The boom of an engine hoist swings on a 20 mm bolt at the top of its post, and this bracket holds that bolt. The post ends in a level face 70 mm wide and 72 mm long fore and aft; the bolt's axis runs crosswise, 61 mm above it. Between the bracket's sides swings the boom's pivot piece, 70 mm wide and 70 mm long with its upright edges rounded to 12 mm, which reaches 29 mm below the bolt. It turns from 48° down to 53° up. Because the ram pushes the boom up ahead of the bolt, the boom pulls the bracket upward, with up to 72 kN at rated load. Yearly need: 4,000.

One bent U of 10 mm plate gives both cheeks and a floor to weld to the post, with no weld between cheek and floor. The cheeks stand 72 mm apart, 1 mm clear on each side of the pivot piece. That piece's lower corners sweep a radius of 45.5 mm; the floor's top is 51 mm below the bolt, so they pass with 5.5 mm to spare.

Each cheek takes 36 kN. On a 20 mm bolt and 10 mm of plate that is 180 MPa of bearing, which S235 carries, and this steel bends easily. Above the 20.5 mm hole 23 mm of plate remain against the upward pull.

The inside bend radius is 12 mm, more than the thickness. At 82 mm long, the bracket leaves a 5 mm ledge for the weld at the front and rear of the post. The blank is laser cut.

The model, in OpenSCAD:

```openscad
// Post head.

$fn = 96;

PIVOT_HOLE = 20.5;
PLATE_T = 10;
PLATE_R = 5;
HEAD_L = 82;
HEAD_H = 94;
HEAD_GAP = 72;
HEAD_R = 12;
HEAD_PIVOT = 61;

eps = 0.01;

// Upright rectangle standing on y = 0, with rounded bottom corners
module trough(width, height, r) {
    hull() {
        for (side = [-1, 1])
            translate([side * (width / 2 - r), r])
                circle(r = r);
        translate([-width / 2, r])
            square([width, height - r]);
    }
}

// U-shaped cross-section, across the head
module head_section() {
    difference() {
        trough(HEAD_GAP + 2 * PLATE_T, HEAD_H + eps, HEAD_R + PLATE_T);
        translate([0, PLATE_T])
            trough(HEAD_GAP, HEAD_H, HEAD_R);
    }
}

// Side outline of the plates, with rounded top corners
module plate_outline() {
    hull() {
        for (side = [-1, 1])
            translate([side * (HEAD_L / 2 - PLATE_R), HEAD_H - PLATE_R])
                circle(r = PLATE_R);
        translate([-HEAD_L / 2, -eps])
            square([HEAD_L, HEAD_H - PLATE_R + eps]);
    }
}

module pivot() {
    translate([0, 0, HEAD_PIVOT])
        rotate([90, 0, 0])
            cylinder(d = PIVOT_HOLE, h = HEAD_GAP + 4 * PLATE_T, center = true);
}

module head() {
    difference() {
        intersection() {
            rotate([90, 0, 90])
                linear_extrude(height = HEAD_L + 2 * eps, center = true)
                    head_section();
            rotate([90, 0, 0])
                linear_extrude(height = HEAD_GAP + 2 * PLATE_T + 2 * eps, center = true)
                    plate_outline();
        }
        pivot();
    }
}

head();
```
